We need the plate that closes the front of a small lunar rover's body and carries its stereo camera head, about 65 g. Measure from the middle of the plate's lower edge, x across and z up, in mm.

The body behind is 199 wide and 60 high. It has M3 threads at (±95, 12), (±95, 46) and (±50, 4.5), and 3 mm dowels at (±95, 30). The camera head lies against the back: two 16 mm lens barrels pass through at (±27, 37.5), with M3 threads at (±8, 37.5) and dowels at (±43, 37.5). The cameras' screws sit in M2 threads that run through the head and end against the plate, four round each barrel, 10 to either side of its middle and 7 above and below. The air in them must get out through the front. A thermal blanket lies flat on the front, so nothing may stand proud there. Its six M3 screws, 5 mm long, go into the plate at x 0 and ±70, z 18 and 51.

Expect vacuum and cold down to -160 °C. Four plates a year.

A flat plate with many holes suits laser cutting, and four a year need no tool. The laser cuts the outline and the two lens openings; the small holes are drilled in a jig, and the two 3.02 mm dowel holes are then reamed. The material is aluminium 6061-T6.

The thickness is 3 mm. The blanket's screws get six pitches of M3 thread, and the countersinks for the flush screws are 1.66 mm deep, which leaves 1.34 mm under the heads.

The plate as drawn is too heavy: 33.8 cm³ at 2.70 g/cm³ is 91 g, not 65. Its back must be milled 2 mm deep beside and below the camera head: from x 50 to 90 on both sides, z 10 to 57, and between these from z 10 to 24. Bosses of 8 mm stay at full thickness round the blanket's screws. That is about 4900 mm², which takes off 26 g and leaves 65 g. The program doesn't have this pocket yet.

The openings are 17 mm, so the 16 mm barrels have 0.5 mm of room all round and are located by the camera head, not by this plate.

Of each pair of dowel holes, the one at negative x is 3.02 mm and locates. The other is 3.2 mm and only stops rotation, so small errors in pitch don't jam the plate. Four 2 mm pinholes surround each opening.

The part in build123d (millimetres):

```python
"""Front wall, drawn lying on its back: x runs across, y up from the lower edge, and the front face is at z = 3. Heights called z below are this y."""

from build123d import *

BODY_W = 199
TUB_H, LID_H = 60, 9
FRONT_T = 3
RIB_X = 50
SCREW_X = 95  # screws and dowels in the edges of the side walls
FRONT_SCREWS = [(s * x, z) for s in (-1, 1) for x, z in ((SCREW_X, 12), (SCREW_X, 46), (RIB_X, 4.5))]  # x, z
FRONT_DOWELS = [(-SCREW_X, 30), (SCREW_X, 30)]
DOWEL_SLIP, DOWEL_FREE = 3.02, 3.2  # of two dowels, the first locates and the second only clocks
MID_Z = (TUB_H + LID_H) / 2
STUD_ROWS = (MID_Z - 16.5, MID_Z + 16.5)
END_STUDS = [(i * 70, z) for i in (-1, 0, 1) for z in STUD_ROWS]
CAMERA_X = 27
CAMERA_Z = 37.5
OPENING_D = 17
BAR_SCREW_X, BAR_DOWEL_X = 8, 43
CAMERA_HOLES, PINHOLE_D = (20, 14), 2  # a pinhole stands before each of the cameras' screws
CLEAR = {2: 2.4, 3: 3.4, 4: 4.5}
SINK_D = 6.72
UP, DOWN = (Align.CENTER, Align.CENTER, Align.MIN), (Align.CENTER, Align.CENTER, Align.MAX)


def corners(size, x=0, y=0):
    return [(x + i * size[0] / 2, y + j * size[1] / 2) for i in (-1, 1) for j in (-1, 1)]


def on(faces, points):
    """The places of the points on each face."""
    faces = faces if isinstance(faces, list) else [faces]
    return [(face.location if isinstance(face, Plane) else face) * Pos(*p) for face in faces for p in points]


CAMERA_SCREWS = [p for s in (-1, 1) for p in corners(CAMERA_HOLES, s * CAMERA_X)]
PINHOLES = [(x, CAMERA_Z + y) for x, y in CAMERA_SCREWS]


def bore(places, d, depth, lead=0):
    with Locations(*places):
        Cylinder(d / 2, depth, align=DOWN, mode=Mode.SUBTRACT)
        if lead:
            Cone(d / 2, d / 2 + lead, lead, align=DOWN, mode=Mode.SUBTRACT)


def sunk(places, depth):
    bore(places, CLEAR[3], depth, (SINK_D - CLEAR[3]) / 2)


OPENINGS = [(-CAMERA_X, CAMERA_Z), (CAMERA_X, CAMERA_Z)]
BAR_SCREWS = [(-BAR_SCREW_X, CAMERA_Z), (BAR_SCREW_X, CAMERA_Z)]
BAR_DOWELS = [(-BAR_DOWEL_X, CAMERA_Z), (BAR_DOWEL_X, CAMERA_Z)]

face = Plane.XY.offset(FRONT_T)
with BuildPart() as wall:
    with Locations((0, TUB_H / 2)):
        Box(BODY_W, TUB_H, FRONT_T, align=UP)
    bore(on(face, OPENINGS), OPENING_D, FRONT_T)
    bore(on(face, PINHOLES), PINHOLE_D, FRONT_T)
    sunk(on(face, FRONT_SCREWS + BAR_SCREWS), FRONT_T)
    bore(on(face, END_STUDS), 3, FRONT_T)
    for pair, d in zip(zip(FRONT_DOWELS, BAR_DOWELS), (DOWEL_SLIP, DOWEL_FREE)):
        bore(on(face, pair), d, FRONT_T)

result = wall.part
```
